Each end of a turning table in a laser cutting cell needs a top to carry a welded fixture of about 44 kg and its 3.3 kg pressing, under sparks and slag; that makes 40 tops a year. From the top's middle, with y toward the table's axis, it rests on four 50 mm posts with M12 threads at x = ±585, y = 295 and -285. The fixture stands on two upright plates 1,278 mm long at y = ±104, is held from below by M5 at x = ±240 and ±480, is located by 6 mm dowels at (-430, -104) and (430, 104), may stand either way round, and sends a sensor lead down at (-120, 70), or at (120, -70) when turned. From below, an M6 post at (8, 360) holds that lead and the earth wire, and an M6 earth stud goes in at (-40, 280).

A single flat plate gives the fixture one continuous face, and slag can be scraped off it. I choose steel 1,460 x 780 x 15 mm, cut by laser and drilled in a jig.

Thickness decides the sag between posts 1,170 mm apart. With its own 134 kg and the fixture the plate carries about 1.2 N/mm: 5wL⁴/384EI = 0.6 mm. That stays the same from part to part, so it can be taught into the cutting path.

The post holes are 14.5 mm and the fixture's screw holes 6 mm, loose enough to take up welding errors. Only the two dowel holes are reamed, because they alone set the position. The fixture's hole pattern repeats after half a turn, with a 20 mm lead hole for each way round. A field of 24 M12 threads lies behind the fixture, and two M6 threads lie toward the inner edge.

CAD program (CadQuery, mm):

```python
"""Table top."""

import cadquery as cq

CLEAR = {3: 3.4, 4: 4.5, 5: 5.5, 6: 6.6, 8: 9, 10: 11, 12: 13.5, 16: 17.5}
CABLE_HOLE_D = 20
SUPPORT_X = 585
SPACER_Y = (735, 1315)
TOP, STATION_Y = (1460, 780, 15), 1030
GRID, GRID_Y = (148, 50, 8, 3), 305
STATION_POST_Y = 670
CONTOUR_Y = 104
CONTOUR_SCREWS = (-480, -240, 240, 480)
FIXTURE_DOWEL_X = 430
TOP_EARTH_AT = (-40, 280)
BRIDGE_X = (-120, 234)
PART_SENSOR_Y = 70

TOP_SPOTS = [(x, STATION_Y - y) for x in (-SUPPORT_X, SUPPORT_X) for y in SPACER_Y]
FIXTURE_DOWELS = [(s * FIXTURE_DOWEL_X, s * CONTOUR_Y) for s in (-1, 1)]
radius = 3

result = (
    cq.Workplane("XY")
    .box(*TOP, centered=(True, True, False))
    .edges("|Z")
    .fillet(radius)
    .faces(">Z")
    .workplane(origin=(0, 0, 0))
    .pushPoints(TOP_SPOTS)
    .hole(CLEAR[12] + 1)
    .pushPoints([(s * BRIDGE_X[0], s * PART_SENSOR_Y) for s in (-1, 1)])
    .hole(CABLE_HOLE_D)
    .pushPoints([(x, y) for x in CONTOUR_SCREWS for y in (-CONTOUR_Y, CONTOUR_Y)])  # the fixture goes on either way round
    .hole(CLEAR[5] + 0.5)
    .pushPoints(FIXTURE_DOWELS)
    .hole(6)
    .pushPoints([(8, STATION_Y - STATION_POST_Y), TOP_EARTH_AT])
    .hole(6)
    .center(0, GRID_Y)
    .rarray(*GRID)
    .hole(12)
)
```
